The moving plug of a bath waste needs a seal that shuts at a light push and lets go cleanly. Heights are from the plane of the plug's rim.

- Plug: a groove from -4.5 to -1.5 in a 20 mm boss, 15 mm across at its bottom. Above the groove, the plug's underside is hollow.
- Seat: a polished metal cone, 48 mm across at its top edge and 41 mm across 2 mm lower. With the plug shut, the top edge is at -2.5. A push carries the plug 2 mm further down.
- It holds back 400 mm of water.
- The push may take 40 N in all, and a spring already uses 21 N.
- It must be replaceable by hand.
- Hot water, soap and hair; 50,000 a year.

Water should help to close the seal, so it is a lip that lies on the cone and is pressed down from above. The material is EPDM, compression moulded.

The lip is 44.6 mm across. With the plug shut, the cone bends its edge up by about 1.3 mm, which takes up a slightly tilted plug. It thins from 2.4 mm near the hub to 1.2 mm at the edge, so bending it adds little to the spring's 21 N, and it can flex further during the last 2 mm of the push.

The hub has a 14.1 mm bore, stretched by 6% onto the groove's 15 mm. It is 3.9 mm high in a 3 mm groove, so it is squeezed between the flanks and water can't pass behind it. It pulls off by hand. The mould parts at the top of the lip, away from the edge that seals.

CAD program (CadQuery, mm):

```python
"""Plug seal. Its hub is stretched into the plug's groove and squeezed between the flanks; the lip is thin, to keep the push light."""

import cadquery as cq

BOSS_R = 10
GROOVE_R, GROOVE_Z, GROOVE_W = 7.5, -4.5, 3
LIP_R, LIP_Z, LIP_T, LIP_ROOT, PLUG_SQUEEZE = 22.3, -5, 1.2, 2.4, 0.45  # latched, the seat bends the lip up by 1.3


def turned(profile):
    """Revolves (r, z) corners about z."""
    return cq.Workplane("XZ").polyline(profile).close().revolve(360, (0, 0, 0), (0, 1, 0))


bore, low, top = GROOVE_R - PLUG_SQUEEZE, GROOVE_Z - PLUG_SQUEEZE, GROOVE_Z + GROOVE_W + PLUG_SQUEEZE

result = turned([(bore, low), (BOSS_R + 1, low), (LIP_R - 0.4, LIP_Z), (LIP_R, LIP_Z + 0.8), (LIP_R, LIP_Z + LIP_T),
                 (BOSS_R + 2, low + LIP_ROOT), (BOSS_R, top), (bore, top)])
```
